Users of a dial indicator mark the two ends of a tolerance on the dial. One part, used twice, does this: it sits in front of the window, is pushed round with a fingernail and stays where it is left.

- Groove in the surrounding ring: 54.6 mm diameter, 0.9 mm wide, shared by both markers, which must pass over each other.
- The groove's front lip has a 53.6 mm opening; the marker goes in past it without tools.
- Scale ticks behind the window run from 21.0 to 24.6 mm radius. The marker must show its limit on a radial line across them.
- The window is domed and rises through the plane of the groove's rear wall at 19 mm radius. It must not be scratched.
- One marker is fitted face up and the other face down, so that their reading edges face each other.
- Oil mist and fingers. 20,000 a year.

Staying put without a screw means friction, so the marker is a split ring that springs outward. It is blanked from 0.4 mm spring steel strip and blackened; at 20,000 a year one blanking tool makes ring and finger together. Two thicknesses take 0.8 of the groove's 0.9 mm.

Free, the ring measures 55 mm, 0.4 mm more than its groove. Closing it uses π × 0.4 = 1.26 mm of the 1.7 mm split, so about 0.4 mm stays open and the ends never butt. To fit it, one end is worked under the lip first and the rest follows.

The finger sits opposite the split. One edge lies exactly on a radius and is the reading edge; the other is bevelled to a point, so it is plain which side counts. Turned over, the same piece marks the other limit. The finger reaches in to 20.3 mm radius, across all the ticks, and stops before the dome rises to it. Corners are rounded to 0.2 mm.

The model, in CadQuery:

```python
"""Limit marker."""

import math

import cadquery as cq

MARKER_D = 54.6
MARKER_BORE = 51
MARKER_T = 0.4
MARKER_SPLIT, MARKER_PRELOAD = 1.7, 0.2  # drawn free; its groove closes the split to 0.4
FINGER_W, FINGER_TIP_R, FINGER_BEVEL, FINGER_ROUND = 2.1, 20.3, 1.8, 0.2


def split_ring(d, bore, gap):
    """A flat ring that is open on -x."""
    x_out = -math.sqrt((d / 2) ** 2 - (gap / 2) ** 2)
    x_in = -math.sqrt((bore / 2) ** 2 - (gap / 2) ** 2)
    return (
        cq.Workplane("XY")
        .moveTo(x_out, gap / 2)
        .threePointArc((d / 2, 0), (x_out, -gap / 2))
        .lineTo(x_in, -gap / 2)
        .threePointArc((bore / 2, 0), (x_in, gap / 2))
        .close()
    )


root = (MARKER_BORE + MARKER_D) / 4
finger = (
    cq.Workplane("XY")
    .polyline([(FINGER_TIP_R, 0), (root, 0), (root, FINGER_W), (FINGER_TIP_R + FINGER_BEVEL, FINGER_W)])
    .close()
    .extrude(MARKER_T)
)
marker = (
    split_ring(MARKER_D + 2 * MARKER_PRELOAD, MARKER_BORE, MARKER_SPLIT)  # presses outward in its groove
    .extrude(MARKER_T)
    .union(finger)
    .edges("|Z")
    .edges(cq.selectors.BoxSelector((0, -MARKER_D, -1), (root, MARKER_D, MARKER_T + 1)))
    .fillet(FINGER_ROUND)
)

result = marker
```
